At the inlet of a panel gas line, this tube end joins the shut-off valve to the panel's 1/2 inch male face seal fitting and carries dry inert gas at up to 17.2 bar, 52 bar without bursting, or vacuum; gas-side roughness is at most 0.3 µm Ra and outward helium leak at most 1×10⁻⁹ mbar·l/s. From its sealing plane, a 0.7 mm nickel gasket is pressed on a 14.5 mm circle, and a captive nut 22.4 mm long, 20.5 mm inside with a 15.5 mm back bore, pulls on a face 4.8 mm behind the plane and ends 8.2 mm behind it. The other end meets a valve stub of 12.7 mm outside and 10.2 mm bore that stands 6.5 mm out of its block, and needs 6.5 mm of plain tube for the welding head; the nut must slide back far enough for a dust cap reaching 6 mm behind the plane (1,200 a year, indoors).

One turned piece of 316L serves as seal, nut stop and tube, so the only joints are the gasket and one weld. Electropolishing smooths the straight 10.2 mm bore, which has no step to hold particles.

A rounded bead of 0.8 mm radius stands 0.4 mm above the end face on the 14.5 mm circle and concentrates the nut's force on the gasket. The 18.8 mm head passes inside the nut and gives its back wall a ring 1.65 mm wide to pull on. At 52 bar the gas pushes there with 5.2 MPa × 165 mm² = 858 N.

Behind the head, a 15.2 mm neck guides the nut with 0.15 mm all round. The last 11.5 mm is plain 12.7 mm tube, enough for the welding head, and matches the stub's 1.25 mm wall.

The gland is 30.5 mm long. With the stub, that lets the nut's mouth retreat up to 30.5 + 6.5 − 22.4 = 14.6 mm behind the sealing plane, well clear of the dust cap.

The part in CadQuery (millimetres):

```python
"""Inlet gland."""

import cadquery as cq

HALF = dict(bore=10.2, bead=14.5, head=18.8, neck=15.2, tube=12.7)
HEAD_L = 4.8
BEAD_H = 0.4
BEAD_R = 0.8
EDGE = 0.3  # broken edges
INLET_GLAND_L = 30.5
NECK_L = 19


def disc(d, z0, z1):
    return cq.Workplane("XY", origin=(0, 0, z0)).circle(d / 2).extrude(z1 - z0)


def gland_head(size):
    bead = (
        cq.Workplane("XZ")
        .moveTo(size["bead"] / 2, BEAD_R)
        .circle(BEAD_R)
        .revolve(360, (0, 0, 0), (0, 1, 0))
    )
    return disc(size["head"], BEAD_H, HEAD_L).faces("<Z").edges().chamfer(EDGE).union(bead)


size = HALF
length = INLET_GLAND_L
neck_l = NECK_L

neck = disc(size["neck"], HEAD_L, neck_l).faces(">Z").edges().chamfer(EDGE)

result = (
    gland_head(size)
    .union(neck)
    .union(disc(size["tube"], neck_l, length))
    .cut(disc(size["bore"], 0, length))
)
```
